- Frame of a rotary table, clamped to a mill's bed at z 0 (lying) or y 90 (standing). Millimetres from the table's axis.
- Table: 125 disc sliding at z 54, 27.97 journal, 42 thrust washer at z 16. Its worm wheel, 48 bore and 74.8 outside, reaches down to z 22 with its screws.
- Worm sleeve: 29.96, along x at y 42, z 27; flange at x 87, worm to x −10. Its 4 stop pin, 19 out, swings 60° from +y towards z 0 and must halt there.
- From the front: M6 screws at (78, 42) and (81, 62), M8 over a 6.76 shoe at (66, 42), oiler at (66, 30). Two M6 rim clamps and a pointer, 71 out at 137°, 317° and 225°.
- Nameplate on the −x side at y 6, z 20.5, on four 2 mm grooved pins, 43 apart along y and 23 up the side.
- Held by 12 keys and 25 × 12 straps.
- 2,000 N lying; 1,000 N at z 135 standing.
- Chips, cutting oil; 1,500 a year.

Lying and standing need two faces that stay square, so one grey iron casting carries both, each ground and slotted for 12 mm keys. Sand casting gives the cavity and bosses, with 1° draft outside.

The ring face, about 100 to 125 mm across less its oil groove, has 3,700 mm², so 2,000 N gives 0.54 MPa. The journal's bore is 30 mm long. The cavity's floor lies 2 mm below the wheel's screws.

The 30 mm sleeve bore runs at mid-depth, 12 mm from base and front, or 7 mm from the base's strap pocket. A notch beside it ends where the stop pin must halt.

The foot runs to z 68, 14 mm past the ring face, so standing work overhangs it by 67 mm instead of 81. A nook leaves 15.5 mm under the table's rim for a 12 mm strap; the plain ledge leaves only 9.5. Lying, a strap enters a 14 mm slot in the top edge.

The part in CadQuery (millimetres):

```python
"""Body."""

from math import cos, degrees, radians, sin, tan
import cadquery as cq

CENTRE_HEIGHT, HALF_WIDTH, CORNER, DEPTH = 90, 69, 16, 54
FOOT_T, FOOT_DEPTH = 18, 68
BOSS_END, BOSS_D, STEP_Y = 87, 46, 44
DRAFT, STOCK, CAST_R, EDGE = 1, 2.5, 3, 0.8
BREAK = 0.5
CAVITY_D, CAVITY_FLOOR, HUB_D, HUB_TOP = 100, 20, 44, 48  # gear cavity and spindle boss
WELL_D, WELL_DEPTH = 47, 16  # counterbore for the spindle nut
KEY_SLOT, KEY_SLOT_DEPTH, KEY_SLOT_END = 12, 4, -28  # for 12 mm locating keys
KEY_HOLES_Y, KEY_THREAD, KEY_THREAD_DEPTH = (-44.5, 60.5), 4, 8
FOOT_HOLES_Z = (12, 40)
POCKET_L, POCKET_W, POCKET_R, POCKET_DEPTH, POCKET_Y = 58, 16, 5, 5, 41
STRAP_L, STRAP_W, STRAP_Z, STRAP_DEPTH = 69, 14, 21, 14  # slot for a strap clamp
NOOK_L, NOOK_W, NOOK_R, NOOK_Y, NOOK_Z = 38, 14, 6, 71, 46  # standing, a 25 x 12 strap goes in under the table, over the bed's T-slot
OIL_RING_D, OIL_RING_W, OIL_RING_DEPTH = 108, 2, 1
OIL_CUP_D, OIL_CUP_Z, OIL_GROOVE_D, OIL_GROOVE_X = 38, 46, 4, 13.5  # a cup on the spindle boss, and a groove down its bore to the thrust washer
OILER_D = 6
OILER_SEAT = 7.5
OIL_HOLE = 3
OIL_HOLE_DEPTH = 22
PLATE_Y = 6
PLATE_Z = 20.5
RIVET_D = 2
RIVET_PITCH = (43, 23)
RIVET_HOLE = 7
TEETH = 90
MODULE = 0.8
WORM_PD = 12
WHEEL_PD = TEETH * MODULE
CENTRES = (WHEEL_PD + WORM_PD) / 2
SLEEVE_Z = 27
SWING = 60
TABLE_D = 125
JOURNAL_D = 28
SLEEVE_D = 30
KEEPER_X = 66
KEEPER = 8
KEEPER_THREAD_DEPTH = 7.5
SHOE_D = 6.8
LOCK_X = 78
PIN_D = 4
PIN_R = 19
ARC_W = 5
ARC_DEPTH = 11
ARC_SPARE = 8
STOP_X = 81
STOP_Y = CENTRES + 20
STOP = 6
STOP_DEPTH = 30
STOP_CLEAR = 6.6
STOP_CLEAR_DEPTH = 10
OILER_Y = 30
ARC_END = 270 - SWING + degrees((ARC_W - PIN_D) / 2 / PIN_R)
WORM_L = 20
SLEEVE_BORE_L = BOSS_END + WORM_L / 2 + CAST_R
CLAMP_ANGLES = (137, 317)
CLAMP_BOLT_R = 71
SCREW_THREAD = 6
POINTER_ANGLE = 225
POINTER_R = 63
POINTER_HOLE_X = 8
POINTER_PITCH = 10
POINTER_SCREW = 3
LEAN = tan(radians(DRAFT))
FRONT = cq.Workplane("XY", origin=(0, 0, DEPTH))
BOSS_FACE = cq.Plane(origin=(BOSS_END, CENTRES, SLEEVE_Z), xDir=(0, 0, 1), normal=(1, 0, 0))
PLATE_SEAT = cq.Plane(
    origin=(-HALF_WIDTH + (PLATE_Z + STOCK) * LEAN, PLATE_Y, PLATE_Z),
    xDir=(0, 1, 0),
    normal=(-cos(radians(DRAFT)), 0, sin(radians(DRAFT))),
)


def polar(r, angle):
    return r * cos(radians(angle)), r * sin(radians(angle))


CLAMP_BOLTS = [polar(CLAMP_BOLT_R, a) for a in CLAMP_ANGLES]
POINTER_HOLES = []
for side in (-1, 1):
    x, y = polar(POINTER_R + POINTER_HOLE_X, POINTER_ANGLE)
    dx, dy = polar(side * POINTER_PITCH / 2, POINTER_ANGLE + 90)
    POINTER_HOLES.append((x + dx, y + dy))
FRONT_THREADS = [  # thread, x, y, depth
    *[(SCREW_THREAD, x, y, 17) for x, y in [*CLAMP_BOLTS, (LOCK_X, CENTRES)]],
    (STOP, STOP_X, STOP_Y, STOP_DEPTH),
    *[(POINTER_SCREW, x, y, 9) for x, y in POINTER_HOLES],
]


def body_outline(stock=0):
    side, end, foot = HALF_WIDTH, BOSS_END + stock, CENTRE_HEIGHT + stock
    return [(-side, foot), (-side, CORNER - side), (CORNER - side, -side), (side - CORNER, -side), (side, CORNER - side), (side, STEP_Y), (end, STEP_Y), (end, foot)]


def body_casting():
    """The casting's outside, with stock on its base, foot and boss. It is left solid to the foot's full depth: the front's step and the cavity, though cast, are cut later."""
    top = DEPTH + STOCK
    outline = body_outline(STOCK)
    plan = (
        cq.Sketch()
        .polygon([*outline, outline[0]])
        .vertices(cq.selectors.BoxSelector((-TABLE_D, -TABLE_D, -1), (TABLE_D, 0, 1)))
        .fillet(CAST_R)
        .reset()
    )
    casting = cq.Workplane("XY", origin=(0, 0, -STOCK)).placeSketch(plan).extrude(FOOT_DEPTH + STOCK, taper=DRAFT)
    # worm boss, flat toward the front
    crown = CENTRES - BOSS_D / 2
    boss_l = BOSS_END + STOCK - HALF_WIDTH + CAST_R
    boss = (
        cq.Workplane("YZ", origin=(HALF_WIDTH - CAST_R, 0, 0))
        .moveTo(CENTRES, SLEEVE_Z)
        .circle(BOSS_D / 2)
        .extrude(boss_l)
        .polyline([(crown, SLEEVE_Z), (STEP_Y + CAST_R, SLEEVE_Z), (STEP_Y + CAST_R, top), (crown + (top - SLEEVE_Z) * LEAN, top)])
        .close()
        .extrude(boss_l)
    )
    return casting.union(boss)


def body_faced():
    """The casting with its base, foot, boss, front and ledge milled."""
    ledge, top = CENTRE_HEIGHT - FOOT_T, FOOT_DEPTH + STOCK
    milled = (
        cq.Workplane("YZ")
        .polyline([(-TABLE_D, 0), (CENTRE_HEIGHT, 0), (CENTRE_HEIGHT, top), (ledge, top), (ledge, DEPTH), (-TABLE_D, DEPTH)])
        .close()
        .extrude(BOSS_END, both=True)
    )
    return body_casting().intersect(milled)


def gear_cavity():
    """The gear cavity, around the spindle boss."""
    top = DEPTH + STOCK
    slope = 2 * LEAN * (top - CAVITY_FLOOR)
    section = (
        cq.Sketch()
        .polygon([(0, top), (0, HUB_TOP), (HUB_D / 2 - slope, HUB_TOP), (HUB_D / 2, CAVITY_FLOOR), (CAVITY_D / 2 - slope, CAVITY_FLOOR), (CAVITY_D / 2, top), (0, top)])
        .vertices("<Y")
        .fillet(CAST_R)
        .reset()
    )
    return cq.Workplane("XZ").placeSketch(section).revolve(360, (0, 0, 0), (0, 1, 0))


def arc_notch():
    """The room in which the stop pin swings; its end wall stops the sleeve when the worm is out."""
    start, end = ARC_END, 270 + ARC_SPARE
    outer = PIN_R + ARC_W / 2
    x0, y0 = polar(ARC_W / 2, start - 90)
    x1, y1 = polar(ARC_W / 2, end + 90)
    px0, py0 = polar(PIN_R, start)
    px1, py1 = polar(PIN_R, end)
    return (
        cq.Workplane(BOSS_FACE)
        .moveTo(x0, y0)
        .lineTo(px0 + x0, py0 + y0)
        .tangentArcPoint(polar(outer, start), relative=False)
        .tangentArcPoint(polar(outer, end), relative=False)
        .tangentArcPoint((px1 + x1, py1 + y1), relative=False)
        .lineTo(x1, y1)
        .close()
        .extrude(-ARC_DEPTH)
    )


body = body_faced().faces("<Z").edges().chamfer(EDGE)
# Rims of the milled faces, without the inner corner at the ledge
body = (
    body.faces("+X or +Y or +Z or -Y")
    .edges()
    .filter(
        lambda e: e.Center().z > 2 * EDGE
        and abs(e.Center().y - (CENTRE_HEIGHT - FOOT_T)) + abs(e.Center().z - DEPTH) > 0.01
    )
    .chamfer(BREAK)
)
body = body.cut(gear_cavity())

# Spindle bore with the well for its nut, its oil cup and oil groove
bore = [(0, 0), (WELL_D + 2 * EDGE, 0), (WELL_D, EDGE), (WELL_D, WELL_DEPTH), (JOURNAL_D, WELL_DEPTH), (JOURNAL_D, OIL_CUP_Z), (OIL_CUP_D, OIL_CUP_Z), (OIL_CUP_D, DEPTH), (0, DEPTH)]
body = body.cut(
    cq.Workplane("XZ").polyline([(d / 2, z) for d, z in bore]).close().revolve(360, (0, 0, 0), (0, 1, 0))
)
body = body.cut(cq.Workplane("XY").center(OIL_GROOVE_X, 0).circle(OIL_GROOVE_D / 2).extrude(DEPTH))

# Base: key slots and cross pocket
body = body.cut(
    cq.Workplane("XY")
    .pushPoints([(0, KEY_SLOT_END - HALF_WIDTH / 2), (0, POCKET_Y + HALF_WIDTH / 2)])
    .slot2D(HALF_WIDTH, KEY_SLOT, 90)
    .extrude(KEY_SLOT_DEPTH)
)
body = body.cut(
    cq.Workplane("XY", origin=(0, POCKET_Y, 0))
    .rect(POCKET_L, POCKET_W)
    .extrude(POCKET_DEPTH)
    .edges("|Z")
    .fillet(POCKET_R)
)
base_rim = body.faces("<Z").val().outerWire().Edges()
body = body.newObject(
    [e for e in base_rim if all(abs(v.X) < POCKET_L / 2 + BREAK for v in e.Vertices())]
).chamfer(BREAK)
body = body.cut(
    cq.Workplane("XY", origin=(0, 0, KEY_SLOT_DEPTH))
    .pushPoints([(0, y) for y in KEY_HOLES_Y])
    .circle(KEY_THREAD / 2)
    .extrude(KEY_THREAD_DEPTH)
)

# Foot: nook for a strap, and key slot
body = body.cut(
    cq.Workplane("XY", origin=(0, NOOK_Y, NOOK_Z))
    .rect(NOOK_L, NOOK_W)
    .extrude(FOOT_DEPTH)
    .edges("|Z")
    .fillet(NOOK_R)
)
body = (
    body.faces(">Z")
    .edges(cq.selectors.BoxSelector((-NOOK_L / 2, NOOK_Y, 0), (NOOK_L / 2, NOOK_Y + NOOK_W, 2 * FOOT_DEPTH)))
    .chamfer(BREAK)
)
body = body.cut(
    cq.Workplane("XY", origin=(0, CENTRE_HEIGHT - KEY_SLOT_DEPTH / 2, 0)).box(KEY_SLOT, KEY_SLOT_DEPTH, 3 * FOOT_DEPTH)
)
body = (
    body.faces(">Z")
    .edges(cq.selectors.BoxSelector((-KEY_SLOT, CENTRE_HEIGHT - 2 * KEY_SLOT_DEPTH, 0), (KEY_SLOT, CENTRE_HEIGHT, 2 * FOOT_DEPTH)))
    .chamfer(BREAK)
)
body = body.faces(">Y").edges().filter(lambda e: abs(e.Center().x) < KEY_SLOT).chamfer(BREAK)
body = body.cut(
    cq.Workplane("XZ", origin=(0, CENTRE_HEIGHT - KEY_SLOT_DEPTH, 0))
    .pushPoints([(0, z) for z in FOOT_HOLES_Z])
    .circle(KEY_THREAD / 2)
    .extrude(KEY_THREAD_DEPTH)
)

# Top: strap slot
body = body.cut(
    cq.Workplane("XZ", origin=(0, -HALF_WIDTH, 0))
    .center(0, STRAP_Z)
    .slot2D(STRAP_L, STRAP_W)
    .extrude(-STRAP_DEPTH)
)
body = body.edges(
    cq.selectors.BoxSelector(
        (-STRAP_L / 2, -HALF_WIDTH, STRAP_Z - STRAP_W),
        (STRAP_L / 2, -HALF_WIDTH + STOCK, STRAP_Z + STRAP_W),
    )
).chamfer(BREAK)

# Boss: sleeve bore, and the arc in which the stop pin swings
body = body.cut(cq.Workplane(BOSS_FACE).circle(SLEEVE_D / 2).extrude(-SLEEVE_BORE_L))
body = body.cut(arc_notch())

# Front: oil ring and holes
body = body.cut(
    cq.Workplane("XY", origin=(0, 0, DEPTH))
    .circle((OIL_RING_D + OIL_RING_W) / 2)
    .circle((OIL_RING_D - OIL_RING_W) / 2)
    .extrude(-OIL_RING_DEPTH)
)
for d, x, y, depth in FRONT_THREADS:
    body = body.copyWorkplane(FRONT).pushPoints([(x, y)]).hole(d, depth)
body = body.copyWorkplane(FRONT).pushPoints([(STOP_X, STOP_Y)]).hole(STOP_CLEAR, STOP_CLEAR_DEPTH)
body = (
    body.copyWorkplane(FRONT)
    .pushPoints([(KEEPER_X, CENTRES)])
    .cboreHole(SHOE_D, KEEPER, KEEPER_THREAD_DEPTH, DEPTH - SLEEVE_Z)
)
body = (
    body.copyWorkplane(FRONT)
    .pushPoints([(KEEPER_X, OILER_Y)])
    .cboreHole(OIL_HOLE, OILER_D, OILER_SEAT, OIL_HOLE_DEPTH)
)
body = body.copyWorkplane(cq.Workplane(PLATE_SEAT)).rarray(*RIVET_PITCH, 2, 2).hole(RIVET_D, RIVET_HOLE)

result = body
```
